- Two identical pieces go into each robot thumb. One is the thumb's base pivot, and it also ties two plastic covers together. The other only ties the covers, near the thumb's middle joint.
- Distances are from the thumb's mid-plane, the same on both sides.
- Pivot: a bronze bush, bore 3.00 mm, reaches to 6.54 mm. The thumb's side plates lie between 6.6 and 8.12 mm and have 2.98 mm holes.
- Covers, at both places: holes of at least 3.1 mm through a wall whose outer seat is at 9.3 mm, flat and 4.3 mm across.
- The thumb bends 35° about the pivot, with up to 230 N across it at stall.
- The covers come off singly for repair, and their plastic mustn't be crushed.
- 2,000 a year, for dry indoor use.

Since each cover has to come off alone, I tap the shaft M2 at both ends and give it no head. It is 18.6 mm long, exactly from one cover seat to the other. The screws then tighten on the steel ends, and their heads only keep the plastic in place.

The diameter is 2.97 mm throughout. It pushes into the plates by hand and runs in the bush with 0.03 mm of play. With 230 N spread along the bush and carried by the two plates, the bending moment in the middle is about 470 N mm, or some 180 MPa. I therefore use 42CrMo4. The tapping drills end about 3 mm short of the middle, so the section there is solid. At the plates the thread leaves 3.8 mm², and the shear is 30 MPa.

It is turned from bar with a 0.15 mm chamfer at each end. One piece serves both places, so the fitters can't mix them up.

The model, in FreeCAD:

```python
"""Thumb shaft. The thumb's base pivot, and the tie of its covers. It passes through them, so that its screws tighten on steel."""

import FreeCAD as App
import Part
from FreeCAD import Vector

PIN = 3
PIN_PLAY = 0.03
COVER_SEAT = 9.3
PIN_TAPPED, PIN_DRILLED = 4.6, 5.8


def bore(place, along, d, depth, point=False):
    """A hole from the place along a unit direction; a blind one ends in the drill's point."""
    hole = Part.makeCylinder(d / 2, depth, place, along)
    if point:
        hole = hole.fuse(Part.makeCone(d / 2, 0, 0.3 * d, place + along * depth, along))
    return hole


d = PIN - PIN_PLAY
half = COVER_SEAT

part = Part.makeCylinder(d / 2, 2 * half, Vector(0, 0, -half))
part = part.makeChamfer(0.15, [e for e in part.Edges if isinstance(e.Curve, Part.Circle)])
for end, inward in ((Vector(0, 0, half), Vector(0, 0, -1)), (Vector(0, 0, -half), Vector(0, 0, 1))):
    part = part.cut(bore(end, inward, 2, PIN_TAPPED))
    part = part.cut(bore(end, inward, 1.6, PIN_DRILLED, point=True))

result = part
Part.show(result)
```
